Each of a prosthetic hand's two metal fingers needs a soft skin that grips. Origin: the finger's pivot.

- The finger is a 4 mm plate. Its edge runs round these circles (x, y, radius; minus is hollow): (0, 0, 6), (8.6, 3.8, 2), (14, 13, 3), (21.6, 17, −5), (29, 29.3, −5), (45, 40.8, −5), (58.2, 51.3, 2.4), (43.4, 48.7, 3), (18.6, 35, 3).
- At (9.5, 10) a screw head or nut, up to 6.4 mm across, stands on the finger's outer side, and a hub's boss, up to 7 mm across, on its inner side.
- The frame has an ear of 5.2 mm radius round the pivot; the finger swings 50 degrees past it.
- A link passes 4.15 mm from the finger's middle plane.
- The closed tip meets a thumb pad, rounded by 3.4 mm about (67.4, 48.6). The pad is 12 mm wide, with its edges rounded by 2.5 mm, and its middle plane lies 8.25 mm inward of the finger's, so the two meet on their rounded edges.
- Tip load: 35 N in a grip, 58 N at worst.
- It must stay on under a glove, yet be replaceable.

1,600 a year.

Clear TPU is soft enough to grip and to be pulled over a bent finger, and tough enough for a 58 N squeeze. It is moulded round a core that comes out through the mouth while the sleeve stretches.

- The cavity is 0.4 mm too small in thickness and in width. The sleeve clings, and the finger's bends keep it from sliding off.
- It is moulded 7.4 mm wide, 3.7 mm to each side. The finger spreads the tight cavity by 0.2 mm to each side, so the sleeve then stands up to 3.9 mm out, which leaves 0.25 mm to the link. Moulded 8 mm wide, it would stand up to 4.2 mm out and rub the link by 0.05 mm. The edges are rounded by 1.5 mm.
- At the tip the wall grows to about 5 mm, to reach the thumb pad and cushion the grip; along the edges it is nearer 2.
- The mouth is cut square to the finger, 7 mm from the pivot, clear of the frame's 5.2 mm ear at every angle.
- An 8 mm hole through both sides takes the hub's boss and the screw head or nut, which also locks the sleeve on.
- A flute, 2.6 mm wide and 0.5 deep, runs along each side.

The part in build123d (millimetres):

```python
"""Finger sleeve."""

import math
from build123d import *

GRIP = 0.4  # a soft sleeve is this much too tight


def polar(radius, angle, about=(0, 0)):
    return about[0] + radius * math.cos(math.radians(angle)), about[1] + radius * math.sin(math.radians(angle))


FINGER_CRANK = (9.5, 10)
FINGER_T = 4
FINGER_OUTLINE = [(0, 0, 6), (8.6, 3.8, 2), (14, 13, 3), (21.6, 17, -5), (29, 29.3, -5), (45, 40.8, -5), (58.2, 51.3, 2.4), (43.4, 48.7, 3), (18.6, 35, 3)]
FINGER_SLEEVE_OUTLINE = [(0, 0, 7.4), (9.5, 3.8, 2.5), (14, 13, 4.6), (21.6, 17, -3.4), (29, 29.3, -3.4), (45, 40.8, -3.4), (61.2, 51.6, 4.2), (43.4, 48.7, 4.6), (18.6, 35, 4.6)]
FINGER_SLEEVE_W, FINGER_SLEEVE_R, FINGER_MOUTH, FINGER_MOUTH_ANGLE, FINGER_SLEEVE_HOLE = 7.4, 1.5, 7, 60, 8  # the width as moulded; the finger spreads it by GRIP
FINGER_FLUTE = [(4.8, 13.8), (18.3, 35), (42.7, 49)]
FINGER_FLUTE_W, FINGER_FLUTE_DEEP = 2.6, 0.5


def outline(circles):
    """The face whose edge runs round these circles like a belt."""
    runs = []
    for (x0, y0, r0), (x1, y1, r1) in zip(circles, [*circles[1:], circles[0]]):
        normal = math.degrees(math.atan2(y1 - y0, x1 - x0) - math.acos((r0 - r1) / math.hypot(x1 - x0, y1 - y0)))
        runs.append((polar(r0, normal, (x0, y0)), polar(r1, normal, (x1, y1))))
    with BuildSketch() as sketch:
        with BuildLine():
            for k, (start, end) in enumerate(runs):
                run = Line(start, end)
                if circles[(k + 1) % len(circles)][2]:
                    TangentArc(end, runs[(k + 1) % len(runs)][0], tangent=run % 1)
        make_face()
    return sketch.sketch


def sleeve_room(circles, thick):
    """The room for a digit in its sleeve, about the sleeve's middle plane."""
    with BuildPart() as room:
        extrude(outline([(x, y, r - GRIP / 2) for x, y, r in circles]), (thick - GRIP) / 2, both=True)
    return room.part


with BuildPart() as sleeve:
    extrude(outline(FINGER_SLEEVE_OUTLINE), FINGER_SLEEVE_W / 2, both=True)
    fillet(sleeve.faces().filter_by(Plane.XY).edges(), FINGER_SLEEVE_R)
    split(bisect_by=Plane(polar(FINGER_MOUTH, FINGER_MOUTH_ANGLE), z_dir=polar(1, FINGER_MOUTH_ANGLE)))
    with BuildSketch(*(Plane.XY.offset(side * FINGER_SLEEVE_W / 2) for side in (-1, 1))):  # a flute along each side
        for a, b in zip(FINGER_FLUTE, FINGER_FLUTE[1:]):
            SlotCenterPoint(((a[0] + b[0]) / 2, (a[1] + b[1]) / 2), b, FINGER_FLUTE_W)
    extrude(amount=FINGER_FLUTE_DEEP, both=True, mode=Mode.SUBTRACT)
    add(sleeve_room(FINGER_OUTLINE, FINGER_T), mode=Mode.SUBTRACT)
    with Locations(FINGER_CRANK):  # the tie screw's head or nut lies in this hole and keeps the sleeve on
        Hole(FINGER_SLEEVE_HOLE / 2)

result = sleeve.part
```
